Two of these carry a flat toy figure above its base, so 40,000 are needed a year. Taking the base's top face as datum, the part stands over a kit hole in it, and receives two round pins from the front, at heights of 85 and 125 mm; each pin reaches 7 mm deep. It may rise to 200 mm behind the figure's head.

The section is the kit's 10 mm square. Every hole is 7.6 mm at mid-depth and widens at 1° to both faces, with a mouth 8.4 mm wide and 1 mm deep. Children reuse the part in other builds, so it must also accept connectors from the side and at its upper end. A palm presses it into the base with up to 50 N.

Front and side holes in the same cell would cut through each other, so they alternate: seven from the front, at 5, 25 and so on up to 125 mm, and seven from the side. A socket fills the last cell, which makes 15 cells and 150 mm.

Drilling that many stepped holes in 40,000 bars would cost far more than moulding them, so the rod is injection moulded in ABS. Between its 0.9 mm side walls each hole has its own tube, and the rest is cored from front and back. The weakest section, across a side hole, keeps about 19 mm², so 50 N gives 3 MPa.

The lowest front hole leaves at most 1.2 mm above the foot, too little to anchor a separate connector. The peg is therefore part of the rod: 5 mm long, hollow, and 7.7 mm over four ribs. They interfere by 0.1 mm at the bore's waist, and the wall between them gives.

The model, in CadQuery:

```python
"""Upright rod. Stands on z = 0, with its peg below."""

from math import radians, tan
import cadquery as cq

WALL = 0.9
DRAFT = 1
FLARE = 2 * tan(radians(DRAFT))  # what a drafted diameter gains in each mm
POCKET_R = 0.3
CORING = 4.4  # depth of the small pockets from each face of a bar, which leaves a web between them
PITCH = 10  # also the section of every bar
BORE_D = 7.6  # at the middle of the bar; bore and peg have the same draft
MOUTH_D, MOUTH_DEPTH = 8.4, 1
LEAD_IN = 0.3
GRIP, PEG_PLAY = 0.1, 0.1  # at the bore's waist: the interference of a peg's ribs, and the play of its body and lip
PEG_LENGTH, PEG_LIP, PEG_HOLLOW_D = PITCH / 2, 1.2, 5.7
PEG_D = BORE_D + GRIP  # over its ribs
PEG_SIDES, PEG_FLATS = 8, 7.4
RIB_SQUARE = 6  # the four ribs are the corners of this square, so their flanks draw from the mould
ROD_CELLS = 15
ROD_LENGTH = ROD_CELLS * PITCH
FRONT_HOLES = [(cell + 0.5) * PITCH for cell in range(0, ROD_CELLS - 1, 2)]
SIDE_HOLES = [z + PITCH for z in FRONT_HOLES]
FRONT_TUBE_D, SIDE_TUBE_D, SOCKET_TUBE_D = 9.8, 9.6, 9.4
ROD_END_WALL = 1.2
ROD_POCKET_DEPTH = 2.7  # from front and back
SIDE_TUBE_SADDLE = 10.3  # width of the pocket's floor at each side tube
ROD_SOCKET_DEPTH = 10


def pocket(outline, floor, depth):
    """What a moulded pocket removes, from z = 0 up, with its draft."""
    top = floor.outerWire().moved(cq.Location(cq.Vector(0, 0, depth)))
    return cq.Solid.makeLoft([outline.outerWire(), top], True)


def bore_r(down):
    """Radius of a standard bore, so far below the face of its bar."""
    return (BORE_D + FLARE * (PITCH / 2 - down)) / 2


def mouth_r(down):
    """Radius of a standard mouth, so far below the face of its bar."""
    return (MOUTH_D - FLARE * down) / 2


def kit_socket(depth):
    """What a standard socket removes, from z = 0 down: a wider mouth, a lead-in and the bore."""
    bore = [(bore_r(down), -down) for down in (depth, MOUTH_DEPTH)]
    mouth = [(mouth_r(down), -down) for down in (MOUTH_DEPTH - LEAD_IN, 0)]
    return (
        cq.Workplane("XZ")
        .polyline([(0, 0), (0, -depth), *bore, *mouth])
        .close()
        .revolve(360, (0, 0), (0, 1))
    )


def kit_hole():
    """What a standard hole removes from a bar, about its middle: two sockets that meet."""
    return kit_socket(PITCH / 2).translate((0, 0, PITCH / 2)).mirror("XY", union=True)


def hollow_r(up):
    """Radius of a peg's hollow, so far from its root."""
    return (PEG_HOLLOW_D + FLARE * (up - PEG_LENGTH)) / 2


def peg_tube(root_r, tip_r):
    """A tube round a peg's hollow, up from z = 0, with a lead-in at its tip."""
    return (
        cq.Workplane("XZ")
        .polyline([(hollow_r(0), 0), (root_r, 0), (tip_r, PEG_LENGTH - LEAD_IN),
                   (tip_r - LEAD_IN, PEG_LENGTH), (hollow_r(PEG_LENGTH), PEG_LENGTH)])
        .close()
        .revolve(360, (0, 0), (0, 1))
    )


def kit_peg():
    """The standard hollow peg, up from z = 0, with flats and a round lip; it grips a bore by four ribs, between which its wall gives."""
    ribs = peg_tube(PEG_D / 2, PEG_D / 2).intersect(
        cq.Workplane("XY").box(RIB_SQUARE, RIB_SQUARE, PEG_LENGTH, centered=(True, True, False))
    )
    flats = (
        cq.Workplane("XY")
        .polarArray(PEG_FLATS / 2, 0, 360, PEG_SIDES)
        .box(WALL, PEG_D, PEG_LENGTH - PEG_LIP, centered=(False, True, False))
    )
    body = peg_tube(bore_r(0) - PEG_PLAY / 2, bore_r(PEG_LENGTH) - PEG_PLAY / 2)
    return body.cut(flats).union(ribs)


def rod_pockets(past_side_tubes=False, inset=0):
    """Outlines of the pockets between the rod's side walls and front tubes, or of their corners that pass the side tubes."""
    bottom = FRONT_HOLES[0]
    top = (SIDE_HOLES[-1] if past_side_tubes else ROD_LENGTH - ROD_END_WALL) - inset
    pockets = (
        cq.Sketch()
        .push([(0, (bottom + top) / 2)])
        .rect(PITCH - 2 * WALL - 2 * inset, top - bottom)
        .reset()
        .push([(0, z) for z in FRONT_HOLES])
        .circle(FRONT_TUBE_D / 2 + inset, mode="s")
        .reset()
    )
    if past_side_tubes:
        pockets = (
            pockets.push([(0, z) for z in SIDE_HOLES])
            .rect(PITCH, SIDE_TUBE_SADDLE + 2 * inset, mode="s")
            .reset()
        )
    faces = pockets.vertices().fillet(POCKET_R - inset).reset().faces().vals()
    # Up the middle or the left, then up the right
    return sorted(faces, key=lambda face: (face.Center().x > 1, face.Center().y))


rod = cq.Workplane("XY").rect(PITCH, PITCH).extrude(ROD_LENGTH)

# Cored from the back, and the same from the front
back = cq.Workplane("XZ", origin=(0, PITCH / 2, 0)).plane.location
for past_side_tubes, depth in ((False, ROD_POCKET_DEPTH), (True, CORING)):
    outlines = rod_pockets(past_side_tubes)
    floors = rod_pockets(past_side_tubes, inset=depth * FLARE / 2)
    solids = [pocket(outline, floor, depth).moved(back) for outline, floor in zip(outlines, floors)]
    pockets = cq.Workplane(obj=cq.Compound.makeCompound(solids))
    rod = rod.cut(pockets).cut(pockets.mirror("XZ"))

# Tubes round the side holes and round the end socket
rod = rod.union(
    cq.Workplane("YZ")
    .pushPoints([(0, z) for z in SIDE_HOLES])
    .circle(SIDE_TUBE_D / 2)
    .extrude(PITCH / 2, both=True)
)
rod = rod.union(
    cq.Workplane("XY", origin=(0, 0, SIDE_HOLES[-1]))
    .circle(SOCKET_TUBE_D / 2)
    .extrude(ROD_LENGTH - SIDE_HOLES[-1])
)

# Holes and socket
front_hole = kit_hole().rotate((0, 0, 0), (1, 0, 0), 90)
side_hole = kit_hole().rotate((0, 0, 0), (0, 1, 0), 90)
for z in FRONT_HOLES:
    rod = rod.cut(front_hole.translate((0, 0, z)))
for z in SIDE_HOLES:
    rod = rod.cut(side_hole.translate((0, 0, z)))
rod = rod.cut(kit_socket(ROD_SOCKET_DEPTH).translate((0, 0, ROD_LENGTH)))

# The peg that stands in the frame
rod = rod.union(kit_peg().rotate((0, 0, 0), (1, 0, 0), 180))

result = rod
```
